Please design the floor of a turning sample store that hangs in nitrogen vapour, just above the liquid. Coordinates are from the axis.

- **Hub:** a 32 mm boss passes up through the middle. Its flange, 100 mm across, supports the floor from below. Four M6 screws come up through 10 mm of flange at 42 mm radius, at 45° to the axes.
- **Skirt:** a welded aluminium ring, 708 mm inside, surrounds the floor.
- **Dividers:** four upright aluminium sheets are welded on along the axes.
- **Racks:** sixteen locating cones with 8 mm stubs are welded in at (73, 250), (250, 74), (104, 102) and (209, 211), repeated every quarter turn.

A full rack weighs about 6.3 kg, or 2.2 kg at (209, 211). Cold vapour must rise freely between the racks. The screws can't be reached again once the vessel is closed. 100 a year.

Sixteen racks weigh about 830 N, at a mean radius near 230 mm, and the hub supports only the middle. If the floor carried this alone, a 6 mm plate cut into loose wedges would see about 80 MPa at the flange's edge. A whole disc also carries load round its rings, and sees about half of that. The welded dividers relieve it further.

Six millimetres also gives the M6 screws one diameter of thread, so no loose nuts are needed in a place nobody can reach later. Aluminium 5052 welds to skirt and dividers, stays ductile in the cold and spreads the cold sideways. It weighs a third of the same plate in steel.

The disc is 707.6 mm across, an easy fit in the skirt. The centre hole is 32.4 mm, and the stub holes are 8.3 mm. Vapour rises through 28 mm holes on a 50 mm grid. I leave out those near the hub, the rim and the cones, where the plate needs its metal. The profile is laser-cut, and the four threads are drilled and tapped afterwards.

The part in build123d (millimetres):

```python
"""Tray."""

from math import cos, dist, hypot, radians, sin
from build123d import *

WELD_GAP = 0.2
TRAY_R = 354
TRAY_T = 6
TRAY_BOLT_R = 42
CONE_STUB = 8
SHAFT_D = 32
LARGE_SPOTS, SMALL_SPOT, SMALL_TURN = [(73, 250), (250, 74), (104, 102)], (209, 211), 45  # the racks' centres in one quarter, and the lighter rack's turn in degrees
CUT = Mode.SUBTRACT
ON_END = (Align.CENTER, Align.CENTER, Align.MIN)


def polar(r, angle):
    return r * cos(radians(angle)), r * sin(radians(angle))


def circle_of(r, count, first=0):
    return [polar(r, first + 360 * k / count) for k in range(count)]


def plan(place, spots):
    """Where spots of a turned frame lie in the frame around it."""
    return [tuple((place * Pos(*spot)).position)[:2] for spot in spots]


def disc(d, z0, z1, spots=((0, 0),), mode=Mode.ADD):
    with Locations(*[(x, y, z0) for x, y in spots]):
        Cylinder(d / 2, z1 - z0, align=ON_END, mode=mode)


def holes(d, z0, z1, spots=((0, 0),)):
    disc(d, z0, z1, spots, CUT)


TRAY_BOLTS = circle_of(TRAY_BOLT_R, 4, 45)
QUARTERS = [Rot(0, 0, 90 * k) for k in range(4)]
LARGE_CELLS = [q * Pos(*spot, 0) for q in QUARTERS for spot in LARGE_SPOTS]
SMALL_CELLS = [q * Pos(*SMALL_SPOT, 0) * Rot(0, 0, SMALL_TURN) for q in QUARTERS]
CONES = [plan(cell, [(0, 0)])[0] for cell in LARGE_CELLS + SMALL_CELLS]

grid = [(50 * i + 25, 50 * j + 25) for i in range(-7, 7) for j in range(-7, 7)]
with BuildPart() as part:
    disc(2 * (TRAY_R - WELD_GAP), 0, TRAY_T)
    holes(SHAFT_D + 0.4, 0, TRAY_T)
    holes(6, 0, TRAY_T, TRAY_BOLTS)
    holes(CONE_STUB + 0.3, 0, TRAY_T, CONES)
    holes(28, 0, TRAY_T, [spot for spot in grid if 70 < hypot(*spot) < TRAY_R - 28 and all(dist(spot, cone) > 24.5 for cone in CONES)])

result = part.part
```
